This part joins a robot's last reducer to the customer's gripper. Distances run forward from the reducer's output face, and angles from the tool's locating pin.
- Reducer output: 45 mm diameter, less 0.03 mm for its fit; six M4 threads on a 17 mm circle, first at 0°; hole for a 5 mm diamond pin 17.5 mm out at 90°.
- The reducer's fixed housing, 62 mm across, ends 4 mm behind the output face.
- Tool face at 15 mm, to ISO 9409-1-40-4-M6: 50 mm spigot, 25 mm recess, four M6 on 40 mm at 45°, 6 mm pin hole at 0°.
- Tool spigot true to the reducer within 0.02 mm.
- A zero mark at 270°, read against one on the wrist 41 mm from the axis.
- Torque 31 N m at peak; payload 59 N; coolant splash.
- 300 a year.

Grippers are changed often, so the M6 threads should be steel: C45, turned, drilled and blackened. A 2 mm deep pilot centres the flange on the 45 mm output. I bore it in one clamping with the reamed pin hole, true to the tool spigot within 0.02 mm. The output is 0.03 mm smaller than the pilot, so the flange can sit a further 0.015 mm off centre, and the pilot alone could leave the spigot 0.02 + 0.015 = 0.035 mm off the reducer's axis, where 0.02 mm is allowed. So the spigot is set with a dial gauge. With the M4 screws just nipped, the fitter turns the reducer and taps the flange across until the gauge on the spigot moves by no more than 0.02 mm, which is 0.01 mm off centre. The play is enough for that: it can take 0.015 mm off the 0.02 mm error and leave 0.005 mm. The gauge is read again once the screws are tight.

The M4 heads sit in the tool's own 25 mm recess. On a 17 mm circle, 7 mm heads reach 24 mm across, so they just fit, over a floor 5 mm thick. Screws of class 10.9, set to 6 kN each on clean, dry faces, hold 6 x 6,000 N x 0.15 x 0.0085 m = 46 N m by friction, more than the 31 N m peak. The diamond pin could take the peak alone: 31 N m / 0.0175 m = 1.8 kN. It bears only along the turning direction and leaves the centring to the pilot and the gauge.

The rim is 80 mm across and 6 mm thick, which brings the 3 mm zero mark out to a radius of 40 mm, beside the wrist's 41 mm. Its back stands 2 mm clear of the fixed housing. Eight 5 mm holes go through on a 61 mm circle.

The model, in FreeCAD:

```python
"""Tool flange. z = 0 is the back of its rim, 2 mm behind the reducer's output face; the tool's side is up."""

import math
import FreeCAD as App
import Part
from FreeCAD import Vector

LEAD = 0.5  # lead-in chamfer
FIT = 0.03  # comes off the tool spigot's diameter
THREAD_PITCH = {3: 0.5, 4: 0.7, 5: 0.8, 6: 1, 8: 1.25, 10: 1.5, 12: 1.75}
TAP_DRILL = {3: 2.5, 4: 3.3, 5: 4.2, 6: 5, 8: 6.8, 10: 8.5, 12: 10.2}
CLEAR = {3: 3.4, 4: 4.5, 5: 5.5, 6: 6.6, 8: 9, 10: 11, 12: 13.5}
DOWEL_FIT = 0.02
FLANGE_MARK_D = 3
CUP_OUT = 45
CUP_DOWEL_AT = (0, 17.5)
CUP_DOWEL = (5, 10)
MARK_DEPTH = 5
FLANGE_RIM, FLANGE_STEP, FLANGE_STEP_D, FLANGE_L = (80, 6), 13, 72, 17
FLANGE_SPIGOT, FLANGE_RECESS, FLANGE_PCD, FLANGE_PIN = 50, 25, 40, 6  # ISO 9409-1-40-4-M6
FLANGE_PILOT, FLANGE_FLOOR, FLANGE_SCREW_PCD, FLANGE_RING_PCD = 2, 7, 17, 61
UP, DOWN = Vector(0, 0, 1), Vector(0, 0, -1)


def polar(radius, angle):
    return radius * math.cos(math.radians(angle)), radius * math.sin(math.radians(angle))


def ring(pcd, count, z, start=0):
    return [Vector(*polar(pcd / 2, start + 360 * k / count), z) for k in range(count)]


def revolved(profile):
    """Revolves (radius, height) corners about the z axis."""
    points = [Vector(r, 0, z) for r, z in profile]
    face = Part.Face(Part.makePolygon(points + points[:1]))
    return face.revolve(Vector(0, 0, 0), Vector(0, 0, 1), 360)


def drilled(points, diameter, depth, direction=DOWN):
    return [Part.makeCylinder(diameter / 2, depth, point, direction) for point in points]


def drill_depth(size, depth):
    return depth + 3 * THREAD_PITCH[size]


def tapped(points, size, depth):
    """Blind threads, drilled three pitches deeper."""
    return drilled(points, size, depth) + drilled(points, TAP_DRILL[size], drill_depth(size, depth))


def seat(z, diameter, depth, direction=DOWN, lead=LEAD):
    """A bore with a lead-in chamfer."""
    r = diameter / 2
    end = z + direction.z * depth
    return revolved([(0, z), (r + lead, z), (r, z + direction.z * lead), (r, end), (0, end)])


FLANGE_HOLES = ring(FLANGE_PCD, 4, FLANGE_L, 45)
FLANGE_SCREWS = ring(FLANGE_SCREW_PCD, 6, FLANGE_FLOOR)
FLANGE_RING = ring(FLANGE_RING_PCD, 8, FLANGE_STEP, 22.5)
FLANGE_PIN_AT = [Vector(FLANGE_PCD / 2, 0, FLANGE_L)]
FLANGE_DOWEL, FLANGE_MARK = Vector(*CUP_DOWEL_AT, FLANGE_PILOT), Vector(0, -FLANGE_RIM[0] / 2, FLANGE_RIM[1] / 2)

rim, step, spigot = FLANGE_RIM[0] / 2, FLANGE_STEP_D / 2, (FLANGE_SPIGOT - FIT) / 2
part = revolved([(0, 0), (rim - LEAD, 0), (rim, LEAD), (rim, FLANGE_RIM[1] - LEAD), (rim - LEAD, FLANGE_RIM[1]), (step, FLANGE_RIM[1]), (step, FLANGE_STEP - 1), (step - 1, FLANGE_STEP), (spigot, FLANGE_STEP),
                 (spigot, FLANGE_L - LEAD), (spigot - LEAD, FLANGE_L), (0, FLANGE_L)])

cuts = [seat(0, CUP_OUT, FLANGE_PILOT, UP)]  # has 0.03 mm of play on the output; the tool spigot is set true with a dial gauge
cuts.append(seat(FLANGE_L, FLANGE_RECESS, FLANGE_L - FLANGE_FLOOR))
cuts += drilled(FLANGE_SCREWS, CLEAR[4], FLANGE_FLOOR)
cuts += tapped(FLANGE_HOLES, 6, 8)
cuts += drilled(FLANGE_PIN_AT, FLANGE_PIN, 8)
cuts += drilled([FLANGE_DOWEL], CUP_DOWEL[0] - DOWEL_FIT, CUP_DOWEL[1] / 2 + 1, UP)
cuts += drilled(FLANGE_RING, 5, FLANGE_STEP)
cuts += drilled([FLANGE_MARK], FLANGE_MARK_D, MARK_DEPTH, Vector(0, 1, 0))
for tool in cuts:
    part = part.cut(tool)

result = part.removeSplitter()
Part.show(result)
```
